In a rock-bolting mast a hydraulic cylinder's barrel rises with the drill carriage. Where the rock is near, the carriage would strike the mast's top plate from below. This part stands on the barrel and meets that plate first, in line with the cylinder.

Datum: the barrel's flat upper end, on its axis.
- An M16 stud stands 22 out of the barrel, which is 65 in diameter.
- The carriage's top face is 216.25 above the datum; the buffer must lead it by at least 10. Two M12 screw heads stand 12 above that face, at 228.25, and the buffer must meet the plate before they do.
- Space: 34 radius round the axis.
- Load: 43 kN of straight push, many times a shift.
- It is fitted from above with a spanner, in a narrow mast.
- 240 a year, eight to a machine.

This is a strut that has to be screwed on, so hexagon bar gives the shape and the spanner flats at once. It is sawn, drilled and tapped at one end, then blackened.

A length of 231.25 mm puts its tip 15 mm above the carriage's top plate and 3 mm above the screw heads on it, so the push stays on the cylinder's axis and bends no rod. A shorter buffer has only those 3 mm to give.

The bar is 41.3 mm across flats. Its corners reach 23.8 mm from the axis, well inside the 34 mm available. At the threaded end about 1,270 mm² remain, and 43 kN makes 34 MPa there. C45 takes that easily, and its end resists being hammered flat better than mild steel.

The M16 thread is 25 mm deep for a 22 mm stud. The buffer therefore seats on the barrel's face, and the thread carries none of the push.

The part in FreeCAD (millimetres):

```python
"""Feed buffer. Stands on the feed cylinder's barrel. Where the rock is near it ends the feed: it meets the mast's top plate in line with the cylinder, so that no rod is bent."""

import math
import FreeCAD as App
import Part
from FreeCAD import Vector

T32 = 31.75
PITCH = {4: 0.7, 6: 1, 8: 1.25, 10: 1.5, 12: 1.75, 14: 1.5, 16: 2, 20: 2.5, 22: 1.5, 32: 1.5}  # M14 and M22 are ports to ISO 9974
CORE = {4: 3.3, 6: 5, 8: 6.8, 10: 8.5, 12: 10.2, 14: 12.5, 16: 14, 20: 17.5, 22: 20.5, 32: 30.5}  # tap drills
Z = Vector(0, 0, 1)
FOOT_Z = -445
FEED_STROKE = 700
CARRIAGE_Z = -415
CHEEK_H = 86
MIDDLE_Z = CARRIAGE_Z + T32 + CHEEK_H
HEAD_Z = MIDDLE_Z + T32
HEAD_H = 160
CARRIAGE_TOP = HEAD_Z + HEAD_H + FEED_STROKE
BUFFER_TOP, BUFFER_HEX, BUFFER_STUD = CARRIAGE_TOP + T32 + 15, 41.275, 22
FEED_RAM_REACH = 855


def bore(shape, at, way, d, depth):
    return shape.cut(Part.makeCylinder(d / 2, depth, at, way))


def tapped(shape, at, way, d, depth):
    """A blind thread, and the core hole that runs on under it."""
    shape = bore(shape, at, way, d, depth)
    return bore(shape, at, way, CORE[d], depth + 3 * PITCH[d])


def hexagon(flats):
    r = flats / 2 / math.cos(math.pi / 6)
    points = [Vector(r * math.cos(i * math.pi / 3), r * math.sin(i * math.pi / 3), 0) for i in range(6)]
    return Part.Face(Part.makePolygon(points + points[:1]))


part = hexagon(BUFFER_HEX).extrude(Z * (BUFFER_TOP - FOOT_Z - FEED_RAM_REACH))
part = tapped(part, Vector(0, 0, 0), Z, 16, BUFFER_STUD + 3)

result = part
Part.show(result)
```
